- Job: the decorative ring round one chest window of a toy robot. It also holds the window's lens.
- Datum: the flat face of the round boss on the chest, 33.8 mm across, and the boss's axis.
- Lens: its flange is 25.2 mm across and 1.0 mm thick and lies on the datum face. The clear body rises through the ring, 22.5 mm across at the flange and slightly less above.
- The boss's face is a 1.5 mm wall, open behind, with three through holes of 2.0 mm on a 14.3 mm radius at 90°, 210° and 330°.
- The ring must stay within the boss's edge and hide the lens flange.
- Look: heavy, riveted metal armour, bright silver.
- Handling: children's fingers pick at it, so no edge to lift and no sharp points.
- Indoor use; 100,000 a year.

The ring has to trap a lens, locate itself and look like metal. Moulded ABS does all three in one piece and takes a sprayed silver coat well.

A rebate 25.4 mm across and 1.05 mm deep goes over the lens flange. It leaves 0.05 mm of height, so the ring seats on the boss and the lens cannot rattle much. The lip above narrows to 22.8 mm. It covers the flange and clears the lens body by 0.15 mm a side.

Three 1.9 mm pegs, 2.5 mm long with tapered tips, enter the boss's holes. They set the ring's angle and keep it in place while the glue sets.

The outside is 32 mm, 0.9 mm inside the boss's edge all round, so a fingernail finds little to lift. Four domed rivets and eight tapered studs make the armour look. All stand on the front and taper forward, so the ring leaves a plain two-part tool. Low pyramids in the rivets' place would each put two bare corners 0.5 and 0.6 mm proud of the ring, where children's fingers pick, and miss the need for no sharp points. The rivets stand 0.5 mm above the lip, and their heads are rounded to 1.2 mm.

The part in CadQuery (millimetres):

```python
"""Studded rim."""

import math
import cadquery as cq

DOWEL, DOWEL_H = 2, 2.5  # diameter of the boss's holes, and length of the pegs that enter them
RIM_PEGS = (90, 210, 330)
RIM_PEG_R = 14.3


def polar(r, degrees):
    return r * math.cos(math.radians(degrees)), r * math.sin(math.radians(degrees))


def rim_ring(outer):
    """A chest rim's ring, with the rebate that holds the lens and three pegs."""
    ring = (
        cq.Workplane("XZ")
        .polyline([(12.7, 0), (outer, 0), (outer, 1.2), (outer - 0.7, 2), (12.9, 2.2), (12.4, 3), (11.4, 3), (11.4, 1.05), (12.7, 1.05)])
        .close()
        .revolve(360, (0, 0, 0), (0, 1, 0))
    )
    dowel = (
        cq.Workplane("XZ")
        .polyline([(0, -DOWEL_H), (DOWEL / 2 - 0.4, -DOWEL_H), (DOWEL / 2 - 0.05, 0.4 - DOWEL_H), (DOWEL / 2 - 0.05, 0.5), (0, 0.5)])
        .close()
        .revolve(360, (0, 0, 0), (0, 1, 0))
        .val()
    )
    pegs = (
        cq.Workplane("XY")
        .pushPoints([polar(RIM_PEG_R, a) for a in RIM_PEGS])
        .eachpoint(lambda loc: dowel.moved(loc))
    )
    return ring.union(pegs)


# domed rivets, with no point for children's fingers
lean = math.atan2(1.8 - 1.5, 3.5 - 1.5)
trim = 1.2 * math.tan((math.pi / 2 - lean) / 2)  # from the corner to the ends of its 1.2 mm round
rivet = (
    cq.Workplane("XZ")
    .moveTo(0, 1.5)
    .lineTo(1.8, 1.5)
    .lineTo(1.5 + trim * math.sin(lean), 3.5 - trim * math.cos(lean))
    .tangentArcPoint((1.5 - trim, 3.5), relative=False)
    .lineTo(0, 3.5)
    .close()
    .revolve(360, (0, 0, 0), (0, 1, 0))
    .val()
)
rivets = (
    cq.Workplane("XY")
    .pushPoints([polar(13.4, 90 * k) for k in range(4)])
    .eachpoint(lambda loc: rivet.moved(loc))
)

stud = cq.Solid.makeCone(1.35, 1.15, 1.4, pnt=cq.Vector(0, 0, 1.5))
studs = (
    cq.Workplane("XY")
    .pushPoints([polar(14.1, 90 * k + a) for k in range(4) for a in (31, 59)])
    .eachpoint(lambda loc: stud.moved(loc))
)

rim = rim_ring(16).union(rivets).union(studs)

result = rim
```
